This jaw slides in an air gripper's arm and carries the user's finger. Take x from the gripper's axis with the jaw closed, z from the slot's floor, in mm.

- Slot: T-shaped, 19×6 (0.025 less once anodised), neck 9.2 with 0.6 × 45° chamfers under its lips, ending at x 63. Travel is 8 outward.
- Above: a cover at z 11.5 out to x 25.8; body top at z 13.
- Link: eye 8.4 across, z 6 to 10, on a pressed 5 mm dowel at x 15.5. A crank's edge comes to x 9.8.
- Drive: an M5 screw from below clamps an 8 mm sleeve at x 25.5 and enters 6.5.
- Finger: seat at z 17, M6 screws at x 32 and 46, slot 9 wide and 3.5 deep, cross key 4.

The sleeve pushes with 344 N at z −15.5 against a grip as high as z 37. The dowel may see 860 N. Greased, light dust; 3,000 a year.

The push from below and the grip above make a couple of 344 N × 52.5 mm = 18 N m, which the flange takes at its two ends. So the flange is as long as the slot allows, to x 54.5, and ends 0.5 mm inside the arm when open. It is 42CrMo4, milled and tapped soft. The flange is then induction-hardened and ground 0.04 mm under the coated slot, and the neck runs clear.

The tail narrows at 45° a side to a 4.5 mm radius about the dowel. That leaves 2 mm of steel round the pin and passes the crank.

The flange alone is too thin for the drive screw's thread. A heel 11 mm high runs inward under the cover to x 21, clear of the link's eye, and gives the screw 5.3 mm of engagement.

Two pads, 10 × 9 mm and 4 mm high, locate the finger: their sides fit its slot and the 4 mm gap takes its key.

The model, in CadQuery:

```python
"""Master jaw. X is the distance from the gripper's axis with the jaw closed; it slides on Z = 0."""

import cadquery as cq
from math import radians, sin, tan

DRILL_POINT = 118
COAT_ROOM = 0.025  # hard anodising closes a bore or a slot by so much
BODY_H = 45
LEAD_IN = 0.3
SLOT_Z = 32
SLOT_W = 19
SLOT_H = 6
JAW_PLAY = 0.04 + COAT_ROOM
PIN_D = 5
PRESS = 0.01
JAW_PIN_R = 15.5
PIN_BOSS_R = 4.5  # metal round a pressed pin, in jaw and crank
TAIL_ANGLE = 45
FLANGE_END_R = 54.5
FLANGE_W, FLANGE_H = SLOT_W - JAW_PLAY, SLOT_H - JAW_PLAY
PAD_R, PAD_PITCH, PAD_L, PAD_W, PAD_H = 32, 14, 10, 9, 4
PADS = (PAD_R, PAD_R + PAD_PITCH)
JAW_NECK_R, JAW_END_R = PADS[0] - PAD_L / 2, PADS[1] + PAD_L / 2
JAW_H = BODY_H + PAD_H - SLOT_Z
HEEL_R, HEEL_H = 21, 11  # the neck runs on under the cover, for the drive screw's thread
ROOT_FILLET = 0.5
FINGER_M, FINGER_CORE = 6, 5
FINGER_THREAD, FINGER_DRILL = 9, 12  # depths
DRIVE_R = 25.5
DRIVE_BORE = 5.3
DRIVE_M = 5
DRIVE_CORE = 4.2
DRIVE_RELIEF, DRIVE_THREAD, DRIVE_DRILL = 1.2, 7.7, 8.9  # depths; the thread starts above the hardened skin
BASE = (True, True, False)


def point_length(d):
    return d / 2 / tan(radians(DRILL_POINT / 2))


def drilled(*steps):
    """A blind hole from the origin down -Z: steps of (diameter, depth), ending in the drill's point."""
    outline, top = [(0, 0)], 0
    for d, depth in steps:
        outline += [(d / 2, -top), (d / 2, -depth)]
        top = depth
    outline.append((0, -top - point_length(steps[-1][0])))
    return cq.Workplane("XZ").polyline(outline).close().revolve(360, (0, 0, 0), (0, 1, 0))


def flange():
    """The jaw's flange; its tail is pointed, to pass the crank."""
    tip = JAW_PIN_R - PIN_BOSS_R / sin(radians(TAIL_ANGLE))
    shoulder = tip + FLANGE_W / 2 / tan(radians(TAIL_ANGLE))
    return (
        cq.Workplane("XY")
        .polyline([(tip, 0), (shoulder, -FLANGE_W / 2), (FLANGE_END_R, -FLANGE_W / 2), (FLANGE_END_R, FLANGE_W / 2), (shoulder, FLANGE_W / 2)])
        .close()
        .extrude(FLANGE_H)
        .edges("<X")
        .fillet(PIN_BOSS_R)
    )


jaw = flange().faces("|Z").edges().chamfer(LEAD_IN)
for start, top in ((HEEL_R, HEEL_H), (JAW_NECK_R, JAW_H - PAD_H)):
    jaw = jaw.union(
        cq.Workplane("XY", origin=((start + JAW_END_R) / 2, 0, FLANGE_H))
        .box(JAW_END_R - start, PAD_W, top - FLANGE_H, centered=BASE)
    )
jaw = jaw.union(
    cq.Workplane("XY", origin=(0, 0, JAW_H - PAD_H))
    .pushPoints([(r, 0) for r in PADS])
    .box(PAD_L, PAD_W, PAD_H, centered=BASE)
)
jaw = jaw.faces(">Z").edges().chamfer(LEAD_IN)

# crosswise roots of the neck and the pads
jaw = jaw.edges(
    cq.selectors.BoxSelector((HEEL_R + 1, -1, FLANGE_H + 1), (JAW_END_R, 1, JAW_H - 1))
).fillet(ROOT_FILLET)
# root all round, on top of the flange
jaw = jaw.edges(
    cq.selectors.BoxSelector(
        (HEEL_R - 1, -PAD_W / 2 - 1, FLANGE_H - 0.1),
        (JAW_END_R + 1, PAD_W / 2 + 1, FLANGE_H + 0.1),
    )
).fillet(ROOT_FILLET)

finger_hole = drilled((FINGER_M, FINGER_THREAD), (FINGER_CORE, FINGER_DRILL))
for r in PADS:
    jaw = jaw.cut(finger_hole.translate((r, 0, JAW_H)))
drive_hole = drilled((DRIVE_BORE, DRIVE_RELIEF), (DRIVE_M, DRIVE_THREAD), (DRIVE_CORE, DRIVE_DRILL))
jaw = jaw.cut(drive_hole.rotate((0, 0, 0), (1, 0, 0), 180).translate((DRIVE_R, 0, 0)))
jaw = (
    jaw.copyWorkplane(cq.Workplane("XY", origin=(0, 0, FLANGE_H)))
    .pushPoints([(JAW_PIN_R, 0)])
    .cskHole(PIN_D - PRESS, PIN_D - PRESS + 2 * LEAD_IN, 90)
)

result = jaw
```
